- Thumb lever that locks a plug in a power outlet by driving a spring arm against it. 48,000 a year, twelve per unit.
- Datum: pivot axis. x along the swing, h toward the outlet's face, t from the wall that backs the lever.
- Pivot: a bearing 3.3 wide, 3.25 high and 2.3 deep behind t 0.
- Face at h 22.9, with a slot x -9 to 9.3, t 0 to 2.3. Its ends limit the swing to 29 degrees. Below h 19.9 the room widens to t 3.9.
- The lever goes in from behind. Beside the slot, a notch 3.2 wide from x -9 and 1.1 deep lets a projection through.
- Arm: x -0.9 to 4.5, up to h 18.2. Its back is at t 2.1 where x is 1.8 and closes on the wall by 11 degrees toward +x. It must be pushed up to 1.5 mm, and stay there.
- Thumb: up to 35 N, about 27 mm from the pivot. Nylon neighbours, 240 V nearby.

The slot leaves 2.3 mm, so the lever is a 2 mm blade, moulded in flame-retardant polycarbonate. White shows its position against a black outlet.

A wedge of 11 degrees, matching the arm's back, stands on the blade between radii of 13.3 and 17.8 mm. A swing of 29 degrees moves its middle 7.9 mm, and 7.9 x tan 11° gives the 1.5 mm. The lever slides on the wall and on the arm, so it stays put if friction on each exceeds 0.10.

The thumb end is 6 mm wide and stands 6.5 mm out of the face. Its tab, 3 mm wide and 1.1 thick, just passes the notch. At the neck, 35 N x 8 mm on 6 x 2 mm gives 23 MPa. The 3 mm pin stands 1.6 mm out of the blade and reaches 1.5 mm into the bearing. The gate is at the hub, away from the edges that stop the swing.

The model, in OpenSCAD:

```openscad
/*
Grip lever. Drives its wedge behind the spring arm until the arm is tight on the plug, and stays there.

The pivot axis is at x -1.8, z -20.9, and the wall that backs the lever at y -4.8. The brief's h runs along z, its t along y.
*/

$fn = 96;

DRAFT = 0.5;
BACK = -22.5;
LEVER_Y = [-4.7, -2.7];
THUMB_X = [-10.8, -4.8];
THUMB_Z = [4.6, 8.5];
TAB_W = 3;
TAB_Y = -5.8;
HUB_X = -1.8;
HUB_Z = BACK + 1.6;
HUB_D = 3;
PIN_L = 1.6;
WEDGE = 11;  // flat enough to lock itself
WEDGE_TOP = -1.05;
WEDGE_R = [13.3, 17.8];

left = THUMB_X[0];
right = THUMB_X[1];
slope = tan(WEDGE);
middle = LEVER_Y[1] + WEDGE_R[0] * tan(DRAFT);
eps = 0.01;

// Extrudes an x-z profile from y0 to y1
module extrude_y(y0, y1) {
    translate([0, y1, 0])
        rotate([90, 0, 0])
            linear_extrude(height = y1 - y0)
                children();
}

module ring() {
    extrude_y(LEVER_Y[0], 0)
        translate([HUB_X, HUB_Z])
            difference() {
                circle(r = WEDGE_R[1], $fn = 360);
                circle(r = WEDGE_R[0], $fn = 360);
            }
}

module wedge() {
    intersection() {
        translate([0, 0, HUB_Z])
            linear_extrude(height = -HUB_Z)
                polygon([
                    [left, LEVER_Y[1] - eps],
                    [HUB_X, LEVER_Y[1] - eps],
                    [HUB_X, middle - HUB_X * slope],
                    [(middle - WEDGE_TOP) / slope, WEDGE_TOP],
                    [left, WEDGE_TOP],
                ]);
        ring();
    }
}

module pin() {
    extrude_y(LEVER_Y[0] - PIN_L, LEVER_Y[1])
        translate([HUB_X, HUB_Z])
            circle(d = HUB_D);
}

module tab() {
    translate([left, TAB_Y, THUMB_Z[0]])
        cube([TAB_W, LEVER_Y[0] - TAB_Y + eps, THUMB_Z[1] - THUMB_Z[0]]);
}

module lever() {
    union() {
        extrude_y(LEVER_Y[0], LEVER_Y[1])
            polygon([
                [HUB_X + HUB_D / 4, HUB_Z],
                [HUB_X, -2.5],
                [right, -1.5],
                [right, THUMB_Z[1]],
                [left, THUMB_Z[1]],
                [left, -12],
                [HUB_X - HUB_D / 4, HUB_Z],
            ]);
        pin();
        tab();
        wedge();
    }
}

lever();
```
